A spaceplane's ceramic outer skin stands clear of its cold hull on small supports, and 124 of them are needed a year. Measured from the hull's outer face, each must hold a skin boss 22 mm across at a height of 77 mm; an M5 screw comes in on the axis at either end and reaches up to 10.5 mm deep, and the soft insulation round the support gives way to it. Each carries 1.3 kg of skin at 5 g sideways, plus air pressure along its axis, and in entry the skin reaches 1,100 °C and shifts the outer end by up to 1.8 mm along the craft.

The support must be stiff along its axis and soft one way across it, so I make it a blade between two solid ends. It is milled from Haynes 230, a nickel alloy for 1,100 °C, because the outer end bears straight on skin at that heat and titanium grade 2 serves only to about 400. The alloy conducts about as little heat as titanium, but weighs twice as much: 92 g a support, or 11.4 kg for the 124.

- The ends are 16 square and 17 tall, with M5 threads 12.5 deep for the 10.5 of screw.
- The blade is 16 wide, 2.5 thick and 43 long, with 5 mm radii at its roots. It is set so that it bends along the craft, or sideways where it faces aft.
- At 5 g, 64 N × 21.5 / 16.7 mm³ = 82 MPa, against 310 at yield.

The shift is the weak point. Bending by 1.8 strains the blade by 0.7% and asks for 3 × 211,000 × 2.5 × 1.8 / 43² = 1,540 MPa, so the blade takes a set; even cold, it stays elastic only up to about 0.36. With that cold strength a 0.5 blade would follow the skin, but would see over 2,000 MPa at launch. Flat panels also push their supports about 0.7 sideways, where the blade is stiff, and the hot end softens. All this needs a test before reuse.

The model, in FreeCAD:

```python
"""Shingle standoff, milled from Haynes 230: its outer end bears on skin at 1,100 C."""

import FreeCAD as App
import Part
from FreeCAD import Vector

PITCH = {3: 0.5, 4: 0.7, 5: 0.8, 6: 1, 8: 1.25, 10: 1.5, 12: 1.75, 16: 2, 20: 2.5}
STANDOFF_H = 77
STANDOFF_SIDE = 16
STANDOFF_END = 17
STANDOFF_BLADE = 2.5


def tap(spot, inward, size, depth, above=1):
    """A tapped hole, with the tap drill's run-out under the thread."""
    pitch = PITCH[size]
    thread = Part.makeCylinder(size / 2, depth + above, spot - inward * above, inward)
    drill = Part.makeCylinder((size - pitch) / 2, depth + 2 * pitch, spot, inward)
    return thread.fuse(drill)


def make_shingle_standoff():
    """A blade between two tapped ends: stiff against air pressure, soft one way in the skin's plane."""
    half, blade = STANDOFF_SIDE / 2, STANDOFF_BLADE / 2
    standoff = Part.makeBox(STANDOFF_SIDE, STANDOFF_SIDE, STANDOFF_H, Vector(-half, -half, 0))

    # The space beside the blade, rounded where the blade meets the ends
    side = Part.makeBox(half - blade, STANDOFF_SIDE, STANDOFF_H - 2 * STANDOFF_END, Vector(blade, -half, STANDOFF_END))
    roots = [e for e in side.Edges if abs(e.CenterOfMass.x - blade) < 1e-6 and abs(e.CenterOfMass.y) < 1e-6]
    side = side.makeFillet(5, roots)
    standoff = standoff.cut(side).cut(side.mirror(Vector(0, 0, 0), Vector(1, 0, 0)))

    standoff = standoff.cut(tap(Vector(0, 0, 0), Vector(0, 0, 1), 5, 12.5))
    standoff = standoff.cut(tap(Vector(0, 0, STANDOFF_H), Vector(0, 0, -1), 5, 12.5))
    return standoff


result = make_shingle_standoff()
Part.show(result)
```
